Technicians reach the electronics inside a spacecraft's hull through windows in its skin, and each window needs a removable cover. The skin's outside radius is 1,870 mm. Taking the window's centre as datum, the opening spans 12° to either side and 135 mm up and down. Behind the skin two sills carry M5 threads at −13°, 0° and 13°, 160 mm above and below the centre. Screw heads of a hull joint begin 203 mm above the centre, the skin ends 220 mm below it, and fairings begin about 30° to one side and 47° to the other. The bay holds no pressure; the burn gives 16 m/s². We fit six of these a year.

The cover only keeps out light and dirt, so 2 mm of 5052-H32 is enough. It weighs about 2 kg, and at 16 m/s² six screws share some 33 N. I cut it by laser with its holes and roll it to the hull's radius, so it lies on the skin without being forced.

It spans 31° by 380 mm. That laps the window by 114 mm at the sides and 55 above and below, and stops 13 mm short of the joint's screw heads. Six 5.5 mm holes meet the M5 threads with 0.5 mm of play, which takes up small errors in rolling. The rows sit 30 mm from the edges. The screws are about 424 mm apart, too far for a seal but quick to undo.

The part in build123d (millimetres):

```python
"""Deck door. The origin lies on the hull's axis, level with the window's centre; the door is centred on +x, and z is up."""

import math
from build123d import *

CLEAR = {3: 3.4, 4: 4.5, 5: 5.5, 6: 6.6, 8: 9, 10: 11, 12: 13.5, 16: 17.5}
HULL_R = 1867
SKIN_T = 3
SKIN_R = HULL_R + SKIN_T
DECK_DOOR_ARC, DECK_DOOR_H, DECK_DOOR_T, DOOR_COLUMNS, DOOR_ROWS = 31, 380, 2, (-13, 0, 13), (-160, 160)  # arc and columns in degrees
FOOT = (Align.CENTER, Align.CENTER, Align.MIN)
UP = Vector(0, 0, 1)


def outward(a):
    return Vector(math.sin(math.radians(a)), -math.cos(math.radians(a)), 0)


def polar(r, a, z=0):
    return outward(a) * r + UP * z


def at_bearing(r, a, z=0):
    """A point in the frame of a piece that is centred on its own +x."""
    return polar(r, a + 90, z)


def meridian(a=0):
    return Plane((0, 0, 0), x_dir=at_bearing(1, a), z_dir=at_bearing(1, a - 90))


def outline(points, plane=Plane.XY):
    """A third number is the radius of that corner."""
    with BuildSketch(plane) as sketch:
        Polygon(*(point[:2] for point in points), align=None)
        for x, y, radius in (point for point in points if len(point) > 2):
            fillet(sketch.vertices().sort_by_distance((x, y))[0], radius)
    return sketch.sketch


def band(r, thickness, height, low=0):
    return [(r, low), (r + thickness, low), (r + thickness, low + height), (r, low + height)]


def hoop(profile, angle=360):
    """Adds a profile (r, z) turned about z, centred on +x."""
    revolve(outline(profile, meridian(-angle / 2)), Axis.Z, angle)


def peg(d, at, along, length, mode=Mode.ADD):
    with Locations(Plane(Vector(at), z_dir=Vector(along))):
        Cylinder(d / 2, length, align=FOOT, mode=mode)


def bore(d, at, along, depth):
    peg(d, at, along, depth, Mode.SUBTRACT)


def radial_bore(d, r, a, z):
    bore(d, at_bearing(r - 25, a, z), at_bearing(1, a), 50)


with BuildPart() as door:
    hoop(band(SKIN_R, DECK_DOOR_T, DECK_DOOR_H, -DECK_DOOR_H / 2), DECK_DOOR_ARC)
    for a in DOOR_COLUMNS:
        for z in DOOR_ROWS:
            radial_bore(CLEAR[5], SKIN_R, a, z)

result = door.part
```
